Holds the three road wheels inside one rubber track of a slope mower.

- Datum: front wheel's axle in its normal place; distances run rearward.
- Wheels: 190 mm diameter, 30 mm rim, axles at 0, 277 and 554 mm, all at one height. Each comes with hub parts 65.6 mm wide and an M12 through-bolt.
- The front axle must slide 15 mm forward and 25 mm back, to tension the track.
- A frame bracket lands on the beam from 72 to 662 mm, 41 mm above the axles, reaching to 21 mm from the beam's middle on the inner side.
- The drive sprocket's axle is at 830 mm; its teeth reach 137.5 mm from it.
- The track's inner guides pass 77 mm below the axles. Above, they pass 77 mm over the front axle and climb from there toward the sprocket.
- Load: 2.6 kN on any one wheel.
- Mud, stones, wet grass. 600 a year.

Both ends of each wheel bolt need support, the bracket needs a flat top, and mud must fall out. A channel open below does all three, and the wheels slide in from underneath. It is laser cut and folded from 4 mm S235.

The inside width of 66 mm leaves 0.4 mm beside the hub parts, which the bolt closes as it clamps. The wheels stand up through openings in the back, 34 mm wide for the 30 mm rim. They are 190 mm long, because the wheel measures 175 mm across at that height. The front opening runs out through the end, so the wheel can move. Its bolt has a slot with 40 mm of travel; the other two have 13 mm holes.

The cheeks reach 29 mm below the axles, so the channel is 70 mm deep. With the front wheel fully forward, the load hangs 87 mm ahead of the bracket: 2,580 × 87 / 6,530 mm³ = 34 MPa. The rear end stops 25 mm short of the sprocket's teeth.

The model, in CadQuery:

```python
"""Track beam. Channel, open below, about the axles' height; the wheels stand up through its back.
y runs rearward, and the front axle's normal place is y = -392."""

import math

import cadquery as cq

CLEARANCE = {4: 4.5, 5: 5.5, 6: 6.6, 8: 9, 10: 11, 12: 13}  # screw holes
PLATE_T = 4  # sheet thickness
CARCASS = 14
LUG_H = 16
WHEEL_D = 190
RIM_W = 30
AXLE_Z = WHEEL_D / 2 + CARCASS + LUG_H
WHEEL_Y = (-392, -115, 162)  # idler, middle roller, rear idler
BEAM_IN, BEAM_TOP, BEAM_BOTTOM, BEAM_FRONT, BEAM_REAR = 66, 166, 96, -425, 275
BEAM_HALF = BEAM_IN / 2 + PLATE_T
WHEEL_SLOT_W, WHEEL_SLOT_L = RIM_W + 4, 190
TAKE_UP, SLACKEN = 15, 25  # travel of the front axle

t, top = PLATE_T, BEAM_TOP - AXLE_Z
half, length = BEAM_IN / 2 - t, BEAM_REAR - BEAM_FRONT
upper, lower, nose = top - 2 * t, BEAM_BOTTOM - AXLE_Z, WHEEL_Y[0] - TAKE_UP - 30
diagonal = t * math.sqrt(0.5)  # to the middle of the bend's inner arc

# Right half of the back, with its bend
back = (
    cq.Workplane("XZ", origin=(0, BEAM_REAR, 0))
    .moveTo(0, top)
    .lineTo(half, top)
    .threePointArc((half + 2 * diagonal, upper + 2 * diagonal), (BEAM_HALF, upper))
    .lineTo(BEAM_IN / 2, upper)
    .threePointArc((half + diagonal, upper + diagonal), (half, top - t))
    .lineTo(0, top - t)
    .close()
    .extrude(length)
)

cheek = (
    cq.Workplane("YZ", origin=(BEAM_IN / 2, 0, 0))
    .polyline([(BEAM_FRONT, upper), (nose, upper - 14), (nose, lower), (BEAM_REAR, lower), (BEAM_REAR, upper)])
    .close()
    .extrude(t)
    .edges("|X")
    .edges(cq.selectors.NearestToPointSelector((BEAM_IN / 2 + t / 2, nose, upper - 14)))
    .fillet(10)
    .edges("|X")
    .edges("<Z")
    .fillet(22)
)

# The front wheel's slot runs out through the front end
wheel_slots = (
    cq.Workplane("XY", origin=(0, 0, top))
    .pushPoints([(0, y) for y in (WHEEL_Y[0] + SLACKEN, *WHEEL_Y[1:])])
    .box(WHEEL_SLOT_W, WHEEL_SLOT_L, 4 * t)
    .edges("|Z")
    .fillet(8)
)

axle_holes = (
    cq.Workplane("YZ")
    .pushPoints([(y, 0) for y in WHEEL_Y[1:]])
    .circle(CLEARANCE[12] / 2)
    .extrude(BEAM_IN, both=True)
)
take_up_slot = (
    cq.Workplane("YZ")
    .pushPoints([(WHEEL_Y[0] + (SLACKEN - TAKE_UP) / 2, 0)])
    .slot2D(TAKE_UP + SLACKEN + CLEARANCE[12], CLEARANCE[12])
    .extrude(BEAM_IN, both=True)
)

result = (
    back.union(cheek)
    .mirror("YZ", union=True)
    .cut(wheel_slots)
    .cut(axle_holes)
    .cut(take_up_slot)
)
```
